A lifting handle of polished 10 mm stainless rod stands on an aluminium rail on top of a robot that weighs about 33 kg. Each of its two legs ends square and is pulled down by an M5 screw from below the rail, with up to 5 kN. Design the piece between leg and rail, which must keep the leg from rocking when someone pulls sideways and spare the softer rail; gloved hands pass close by, it is wet outdoors, and the yearly need is 200.

A bare 10 mm leg would press on the rail with 5,000 N over 55 mm², or 91 MPa, and it would rock about an edge only 5 mm from the screw. A cup 15 mm across cures both, provided that the leg is bonded into it. The pressure on the rail falls to about 36 MPa on average, and the rocking edge moves out to 7.2 mm, so the same screw resists about 1.4 times the side pull.

The leg stands on a 1.5 mm floor with a 5.5 mm hole for the screw. The wall goes up 11.5 mm round the rod with 0.2 mm of play. Left dry, that play lets the leg lean about 0.5° before the wall holds it, and until then it rocks on its own 5 mm edge, as a bare leg does. So the gap is filled when the handle is fitted, with a retaining compound rated for 0.2 mm on the diameter, and the screw is tightened before it sets. Such compounds set slowly on stainless steel, so the leg is wiped with activator first. The wall then passes a side pull on to the wide foot.

It is a round part, so it is turned from bar. Stainless 304 matches the rod, stands the weather and can be polished. A 1 mm chamfer at the top leaves no sharp edge for a glove.

CAD program (FreeCAD, mm):

```python
"""Handle ferrule."""

import FreeCAD as App
import Part
from FreeCAD import Vector

HANDLE_D = 10
CLEAR = {2: 2.4, 2.5: 2.9, 3: 3.4, 4: 4.5, 5: 5.5, 6: 6.6, 8: 9}

ferrule = Part.makeCylinder(15 / 2, 13)
ferrule = ferrule.makeChamfer(0.3, [e for e in ferrule.Edges if abs(e.CenterOfMass.z) < 1e-4])
ferrule = ferrule.makeChamfer(1, [e for e in ferrule.Edges if abs(e.CenterOfMass.z - 13) < 1e-4])

# Retaining compound fills the 0.2 mm of play round the leg
ferrule = ferrule.cut(Part.makeCylinder((HANDLE_D + 0.2) / 2, 13, Vector(0, 0, 1.5)))
ferrule = ferrule.cut(Part.makeCylinder(CLEAR[5] / 2, 15, Vector(0, 0, -1)))

result = ferrule
Part.show(result)
```
